Cradle fixtures bolt to this rotating plate at the front of a tailstock. Distances run rearward from the face that takes the fixture.

- Fixture: 250 mm plate diameter; four radial ISO 299 T-slots at 90°, throat 12 H8, for M10 T-nuts; 80 H7 centring bore.
- Spindle nose: 149.99 mm diameter, flat end at 26 mm, with eight M12 threads on a 120 mm circle, set 22.5° off the slots.
- A fixed ring with a 180 mm bore starts at 30 mm. The rubber seal inside it starts at 35 mm and must be shielded from chips.
- Load at the face: 1,000 N weight, 4,000 N cutting force and 600 N m.
- Run-out on the machine: 0.02 mm at most.
- Wet with coolant.
- Quantity: 300 a year.

Run-out decides how this plate is made. It is turned from a sawn C45 ring and slotted with stock cutters. The register, bore and face are then ground true to each other.

The plate is 29 mm thick. Slots 21 mm deep leave 8 mm behind them, and 5 mm where the spindle nose is let in. They are open at the rim for the T-nuts. Their heads end 2 mm from the bore, which is the thinnest wall.

The 150 mm register fits the nose with 0.01 mm of play. It continues into a rear collar of 179 mm outside diameter and 5 mm length. The collar leaves a 0.5 mm gap inside the fixed ring and stops 1 mm short of the seal, so chips meet a narrow gap first.

Counterbores 13 mm deep put the M12 heads 1 mm below the face. Four fine ring grooves mark the face.

The model, in CadQuery:

```python
"""Faceplate. Its collar centres it on the spindle nose and shields the front seal."""

import cadquery as cq

BREAK = 0.5
CLEARANCE = {5: 5.5, 8: 9, 12: 13.5}
COUNTERBORE = {5: 10, 8: 14, 12: 20}
PLATE_D, PLATE_T, PLATE_BORE = 250, 29, 80
PLATE_RECESS = 3
COLLAR_L = 5
RING_MARKS, MARK_W = (104, 138, 178, 218), 1.6
SLOTS, SLOT_W, SLOT_DEPTH, SLOT_END_R = 4, 12, 21, 52
SLOT_HEAD_W, SLOT_HEAD_H = 20, 8.5
PLATE_SCREWS = 8
PLATE_PCD = 120
PLATE_SINK = 13
PLATE_SCREW_START = 180 / PLATE_SCREWS
FRONT_SEAL = (150, 180, 15)
SHIELD_GAP = 0.5
NOSE_Y = PLATE_T - PLATE_RECESS
COLLAR_D = FRONT_SEAL[1] - 2 * SHIELD_GAP


def half_section(*corners):
    """Half section of a round piece from (diameter, z) corners."""
    return cq.Workplane("XZ").polyline([(d / 2, z) for d, z in corners]).close()


plate = half_section(
    (PLATE_BORE, 0), (PLATE_D, 0), (PLATE_D, PLATE_T), (COLLAR_D, PLATE_T),
    (COLLAR_D, PLATE_T + COLLAR_L), (FRONT_SEAL[0], PLATE_T + COLLAR_L),
    (FRONT_SEAL[0], NOSE_Y), (PLATE_BORE, NOSE_Y),
).revolve(360, (0, 0, 0), (0, 1, 0))

# Break the edges of the bore, the rim and the collar's end
plate = (
    plate.edges("%CIRCLE")
    .filter(lambda e: e.Center().z > PLATE_T + BREAK
            or not PLATE_BORE / 2 + BREAK < e.radius() < PLATE_D / 2 - BREAK)
    .chamfer(BREAK)
)

for d in RING_MARKS:
    plate = plate.cut(
        half_section((d - MARK_W, 0), (d + MARK_W, 0), (d, MARK_W / 2))
        .revolve(360, (0, 0, 0), (0, 1, 0))
    )

for width, height in ((SLOT_W, SLOT_DEPTH), (SLOT_HEAD_W, SLOT_HEAD_H)):
    plate = plate.cut(
        cq.Workplane("XY")
        .workplane(offset=SLOT_DEPTH)
        .polarArray(PLATE_D / 2, 0, 360, SLOTS)
        .slot2D(PLATE_D - 2 * SLOT_END_R + width, width)
        .extrude(-height)
    )

# Screws enter from the work face at z = 0
plate = (
    plate.copyWorkplane(cq.Workplane("YX"))
    .polarArray(PLATE_PCD / 2, PLATE_SCREW_START, 360, PLATE_SCREWS)
    .cboreHole(CLEARANCE[12], COUNTERBORE[12], PLATE_SINK)
)

result = plate
```
